We need the middle housing of a small servo motor, 50,000 a year. It joins the front flange to the rear bracket, 48.5 mm apart, and holds the stator. Datum: shaft axis and front joint face.

- Front flange: spigot for a 53 mm bore, 3 mm long.
- Stator: steel, 55.04 to 55.12 mm across, from 8.5 to 37.5 mm. A 2 mm pin at x = 7, z = 26, entering from the top (+y), keys it; the pin's tip lies at y = 25.6.
- Rear bracket: spigot for a 55 mm bore, 3 mm long, clocked by a 2 mm pin at (27.8, 11), 3 mm deep in this part.
- Four M3 screws pass through at (26, 16) and each quarter turn. Four more screw tips enter from behind at (26, -16) and each quarter turn.
- M5 mounting bolts, heads 8.5 mm, on a 70 mm circle at 45°, must go in from behind.

Peak torque is 1.91 N m. The stator may run 80 K above room temperature. Stay within 66 mm square.

The section is the same from end to end, so I extrude it in 6063-T6, saw it and bore it. The profile is a 60 mm square with 10 mm corner reliefs, which let the mounting bolts past with about 0.4 mm beside their heads. All eight screw ways, 3.8 mm wide, come with the profile; drilling four of them 48.5 mm deep would be slow. They leave 1.1 mm to the bore, and the flats leave 2.5 mm.

The 55 mm bore stops at 8.5 mm against a 53 mm step, which locates the stator lengthwise. At most the stator is 0.12 mm too large, which averages 0.12 / 55 × 70,000 = 153 MPa; the thin flats see more, to be tested.

When hot, the bore outgrows the steel by about 0.05 mm and can lose its grip. The key pin then takes 1.91 N m at 26.1 mm, or 73 N. Both pin holes are 1.98 mm, for a press fit.

The part in CadQuery (millimetres):

```python
"""Frame."""

import math
import cadquery as cq

SQUARE = 60
FLAT = 40  # width of a side between two corner reliefs
RELIEF_R, EDGE_R = 5, 2.5
FRAME_AT = 12
BRACKET_AT = 60.5
BODY_SCREW = (26, 16)  # and three more, a quarter turn apart
COVER_SCREW = (26, -16)
LEAD_IN = 0.3
FRAME_L = BRACKET_AT - FRAME_AT
FRAME_FRONT_D, STATOR_D, FRAME_HOLE = 53, 55, 3.8
DOWEL_SEAT = 1.98
KEY_PIN_X = 7
KEY_PIN_AT = 38
KEY_PIN_TIP = 25.6
JOINT_PIN, JOINT_PIN_L = (27.8, 11), 6  # half in the frame and half in the rear bracket
STACK_AT = 20.5
YOKE_KEYWAY = KEY_PIN_TIP - 0.2


def polar(r, angle):
    return r * math.cos(math.radians(angle)), r * math.sin(math.radians(angle))


def turned(point, angle):
    c, s = polar(1, angle)
    return point[0] * c - point[1] * s, point[0] * s + point[1] * c


def quarters(point):
    return [turned(point, a) for a in (0, 90, 180, 270)]


def body_outline(length):
    """The square with four relieved corners that flange, frame, bracket and cover share."""

    def outer(edge):
        return max(abs(edge.Center().x), abs(edge.Center().y)) > FLAT / 2 + 1

    return (
        cq.Workplane("XY")
        .rect(SQUARE, FLAT)
        .extrude(length)
        .union(cq.Workplane("XY").rect(FLAT, SQUARE).extrude(length))
        .edges("|Z")
        .filter(outer)
        .fillet(EDGE_R)
        .edges("|Z")
        .filter(lambda e: not outer(e))
        .fillet(RELIEF_R)
    )


FRAME_INSIDE = [(STATOR_D / 2 + LEAD_IN, FRAME_L), (STATOR_D / 2, FRAME_L - 2 * LEAD_IN), (STATOR_D / 2, STACK_AT - FRAME_AT), (FRAME_FRONT_D / 2, STACK_AT - FRAME_AT),
                (FRAME_FRONT_D / 2, 2 * LEAD_IN), (FRAME_FRONT_D / 2 + LEAD_IN, 0)]
FRAME_HOLES = quarters(BODY_SCREW) + quarters(COVER_SCREW)  # four for the body screws, four for the tips of the cover screws
JOINT_PIN_HOLE = JOINT_PIN_L / 2 + 1

inside = (
    cq.Workplane("XZ")
    .polyline([(0, FRAME_L), *FRAME_INSIDE, (0, 0)])
    .close()
    .revolve(360, (0, 0, 0), (0, 1, 0))
)
key_pin_hole = (
    cq.Workplane("XZ", origin=(KEY_PIN_X, SQUARE / 2, KEY_PIN_AT - FRAME_AT))
    .circle(DOWEL_SEAT / 2)
    .extrude(SQUARE / 2 - YOKE_KEYWAY)
)

frame = (
    body_outline(FRAME_L)
    .faces(">Z")
    .workplane(origin=(0, 0, FRAME_L))
    .pushPoints(FRAME_HOLES)
    .hole(FRAME_HOLE)
    .cut(inside)
    .cut(key_pin_hole)
    .faces(">Z")
    .workplane(origin=(0, 0, FRAME_L))
    .pushPoints([JOINT_PIN])
    .hole(DOWEL_SEAT, JOINT_PIN_HOLE)
)

result = frame
```
